One small bracket carries a motor and a rotor shaft side by side on a wooden beam. The rotor axis is the datum; all axes are upright.

- The beam lies 2.5 to 7.5 mm to one side and is 5 mm high. A notch in its near face, 0.8 mm deep and 6.2 mm long along the beam, leaves 3.3 to 7.5 mm and receives the bracket from above. The bracket is glued there.
- The motor axis is 9 mm to the other side; a gear pair below needs that distance held.
- The motor's bearing tube is 5 mm across and 6 mm long, under a 9 mm flange. Its fitted pinion, 4.4 mm across, must pass through the seat.
- Two flanged bushes, 3 mm outside and 1.5 mm long under the flange, guide the shaft from above and below.
- Loads: 0.43 N of lift and 8 mN m at the rotor.
- Damp and summer heat must not loosen any fit.

Eight are needed a year, at minimum mass.

Both seats and the saddle must agree, so the bracket is milled from PA12 sheet and its seats are reamed in the same set-up. That fixes the 9 mm centres without adjustment.

The body is 5 mm thick and about 22 mm long. That gives each bush its full length, with 2 mm between them. Walls around the seats are about 1.5 mm, and the outline narrows from the motor boss to 6 mm, to fit the beam's notch.

Nylon swells in damp air, so the seats start small: 4.91 mm for the motor's 5 mm tube, and 2.93 mm for the bushes. The pinion still passes. PA6 would hold at medium humidity, where it grows by about 0.8%. Soaked through, though, it grows by about 2.5%: the motor seat would reach 5.03 mm and let go of the tube, and the bush seats would reach 3.00 mm and grip nothing. So the sheet is PA12, which grows by about 0.5% when soaked and by 0.3% more when 30 °C warmer; the seats then stay tight, at 4.95 and 2.95 mm. Each seat has a 0.3 mm lead-in at both ends.

The saddle is 4.4 mm wide and 3.5 mm deep, open below. Its 1.5 mm roof rests on the beam and sets the height. The lift pulls the bracket up, so only the glue holds it down: 0.43 N on 25 mm² of roof is 0.02 N/mm², and its lever of 5.4 mm to the middle of the saddle adds 0.13 N/mm² at the roof's edge. Epoxy on roughened nylon carries far more.

The part in build123d (millimetres):

```python
"""Holder. Saddle for the beam, seat for the bushes, and a seat into which the motor's tube is pressed."""

from build123d import *

SNUG = 0.2  # play of the saddle on the beam
ROTOR_X = 176
BEAM_X = 181
BEAM_W = 5
BEAM_NOTCH = 0.8  # depth of the notch in the beam's face toward the rotor
NECK_X, NECK_W = BEAM_X + BEAM_NOTCH / 2, BEAM_W - BEAM_NOTCH
MODULE, PINION_TEETH, GEAR_TEETH = 0.3, 12, 48
CENTRES = MODULE * (PINION_TEETH + GEAR_TEETH) / 2  # the backlash takes up the run-out of both wheels
HOLDER_H, HOLDER_W, HOLDER_WALL = 5, 6, 1.5
MOTOR_SEAT = 4.91  # a press fit on the motor's 5 mm tube that stays tight when PA12 is soaked; the pinion passes through it
SADDLE_X, SADDLE_W = NECK_X - ROTOR_X, NECK_W + SNUG
HOLDER_END = SADDLE_X + SADDLE_W / 2 + HOLDER_WALL
LEAD_IN = 0.3
BUSH_D = 3
BUSH_SEAT = BUSH_D - 0.07  # a press fit that stays tight when PA12 is soaked
ON_FLOOR = (Align.CENTER, Align.CENTER, Align.MIN)


def holder_outline():
    """The rotor's axis is at the origin, the motor's on -x and the beam on +x."""
    boss = MOTOR_SEAT / 2 + HOLDER_WALL
    half = [(-CENTRES - boss, boss / 2), (-CENTRES - boss / 2, boss), (-CENTRES + boss / 2, boss), (-HOLDER_W / 2, HOLDER_W / 2), (HOLDER_END, HOLDER_W / 2)]
    with BuildSketch() as outline:
        Polygon(*((x, -y) for x, y in half), *half[::-1], align=None)
    return outline.sketch


HOLDER_SEATS = [(-CENTRES, MOTOR_SEAT), (0, BUSH_SEAT)]  # x, diameter

with BuildPart() as holder:
    extrude(holder_outline(), amount=HOLDER_H)
    with Locations((SADDLE_X, 0, 0)):
        Box(SADDLE_W, HOLDER_W, HOLDER_H - HOLDER_WALL, align=ON_FLOOR, mode=Mode.SUBTRACT)
    for x, d in HOLDER_SEATS:
        with Locations(Location((x, 0, HOLDER_H)), Location((x, 0, 0), (180, 0, 0))):
            CounterSinkHole(d / 2, d / 2 + LEAD_IN, HOLDER_H, counter_sink_angle=90)

result = holder.part
```
